Two end stops are needed in each small air cylinder, 16,000 pieces a year. One sits on top of the piston and meets a plastic bush; the other sits on the end plug and meets the piston.

Datum: the flat face that carries the part. A round hub stands on it, 4.6 mm in diameter up to 0.6 mm, then a 5.2 mm bead up to 0.9 mm. The opposing face stops 1.5 mm above the datum under air pressure alone. With the heaviest fingers it may come 0.3 mm closer, under a blow estimated at 200 N. A 3.92 mm rod passes through the middle of the upper one. The cylinder's bore is 10 mm.

Pressurised air must reach the whole piston face when it starts from rest against the stop. Fit by hand, without glue.

The stop has to yield by a few tenths of a millimetre, many times over, and stretch over a bead. Polyurethane of 90 Shore A does both, and it moulds as a plain ring.

It is 8 mm in diameter, which leaves 1 mm all round in the bore for it to bulge. At 1.6 mm thick, it is squeezed 0.1 mm by air alone.

A lip 0.6 mm thick with a 4.6 mm bore snaps under the bead. Above it the bore widens to 5.3 mm, clear of bead and rod. The hub ends 0.7 mm below the buffer's face, so even a full blow does not bring the hub into contact.

A notch 0.8 mm wide and 0.4 mm deep crosses the working face. It lets air into the middle of the seated ring, so that the piston starts with its whole area. It is a second way in: the bush is split, and a screwdriver slot 1.2 mm wide and 0.6 mm deep crosses the piston's lower face, so air would get there even without the notch. The notch costs next to nothing in the mould, and with it the ring depends on neither gap.

The part in build123d (millimetres):

```python
"""Buffer."""

from build123d import *

MOULD_PLAY = 0.2  # across moulded diameters
BORE_D = 10
COVER_PLAY = MOULD_PLAY / 2
BUFFER_D, BUFFER_T, BUFFER_LIP = 8, 1.6, 0.6
BUFFER_HUB_D = 4.6
BEAD_D = 5.2
BUFFER_NOTCH_W, BUFFER_NOTCH_DEPTH = 0.8, 0.4  # let the air behind a seated buffer
UP = (Align.CENTER, Align.CENTER, Align.MIN)
DOWN = (Align.CENTER, Align.CENTER, Align.MAX)

with BuildPart() as buffer:
    Cylinder(BUFFER_D / 2, BUFFER_T, align=UP)
    with Locations((0, 0, BUFFER_T)):
        CounterBoreHole(BUFFER_HUB_D / 2, (BEAD_D + COVER_PLAY) / 2, BUFFER_T - BUFFER_LIP, BUFFER_T)
        Box(BORE_D, BUFFER_NOTCH_W, BUFFER_NOTCH_DEPTH, align=DOWN, mode=Mode.SUBTRACT)

result = buffer.part
```
